The gears in the upper block of a camera pan-tilt head are reached through an opening in its arched top. This part closes that opening and comes off for service. Dimensions are from the tilt axis: x along it, y up, z rearward.

Requirements:
- Sit on an arch of 42 mm radius about the line y = −22.5, z = 0. The block is 43 mm wide and runs from z = −20.5 to z = 22.
- Use the block's four M2.5 threads, square to the arch, at x = ±18.5 and z = −16.5 and 17.7.
- Stay within 28 mm of the tilt axis for x = ±7, where the camera bolt's head swings past, and within 32 mm elsewhere, screw heads included.
- Keep dust and fingers off the gears. It carries no working load.
- Indoor and dry outdoor use.
- 400 a year.

With no load to carry, the cover only has to follow the arch and survive handling. A sheet of 5052-H32 does that: it rolls without cracking and needs no tool of its own. It is laser cut flat with its holes and 30 mm to spare at the front and rear ends, rolled to a 42 mm inner radius, trimmed to length square to the sheet, tumbled and anodised. The spare length is needed because rolls leave each end of a sheet flat, for up to about half the spacing of the lower pair, and the screw holes lie only about 4 mm from the cover's ends.

At 1.5 mm thick its outer corners lie at most 26.7 mm from the tilt axis. The 2.5 mm high heads of M2.5 cap screws reach about 28.2 mm at the rear pair, inside the 32 mm allowed at the sides.

The outer edges end flush with the block's front and rear faces, and the sides with its full 43 mm width, so no lip catches a strap or a cable. The four holes are 2.9 mm, which leaves 0.4 mm for errors in the rolled radius.

The model, in FreeCAD:

```python
"""Tilt cover. Origin: on the tilt axis."""

import math
import FreeCAD as App
import Part
from FreeCAD import Vector

FRONT, REAR = 20.5, 22  # the block's front and rear faces, from the tilt axis
M2_5 = (2.5, 0.45, 2.05)
CLEAR = {M2_5: 2.9}
COVER_THICK = 1.5
TILT_WIDE = 43
CROWN, CROWN_R = 19.5, 42  # height and radius of the arch
CROWN_SCREW_X, CROWN_SCREW_Z = 18.5, (17.7, -16.5)
CROWN_SCREWS = [(i * CROWN_SCREW_X, math.asin(z / CROWN_R)) for z in CROWN_SCREW_Z for i in (-1, 1)]
COVER_ANGLES = [math.asin(z / (CROWN_R + COVER_THICK)) for z in (-FRONT, REAR)]


def arch_point(x, radius, angle):
    return Vector(x, CROWN - CROWN_R + radius * math.cos(angle), radius * math.sin(angle))


start, end = COVER_ANGLES
middle = (start + end) / 2
inner = [arch_point(-TILT_WIDE / 2, CROWN_R, a) for a in (start, middle, end)]
outer = [arch_point(-TILT_WIDE / 2, CROWN_R + COVER_THICK, a) for a in (start, middle, end)]
profile = Part.Wire([
    Part.Arc(*inner).toShape(),
    Part.LineSegment(inner[2], outer[2]).toShape(),
    Part.Arc(*reversed(outer)).toShape(),
    Part.LineSegment(outer[0], inner[0]).toShape(),
])
cover = Part.Face(profile).extrude(Vector(TILT_WIDE, 0, 0))

holes = [Part.makeCylinder(CLEAR[M2_5] / 2, 4 * COVER_THICK,
                           arch_point(x, CROWN_R - 2 * COVER_THICK, angle),
                           Vector(0, math.cos(angle), math.sin(angle)))
         for x, angle in CROWN_SCREWS]
cover = cover.cut(holes)

result = cover
Part.show(result)
```
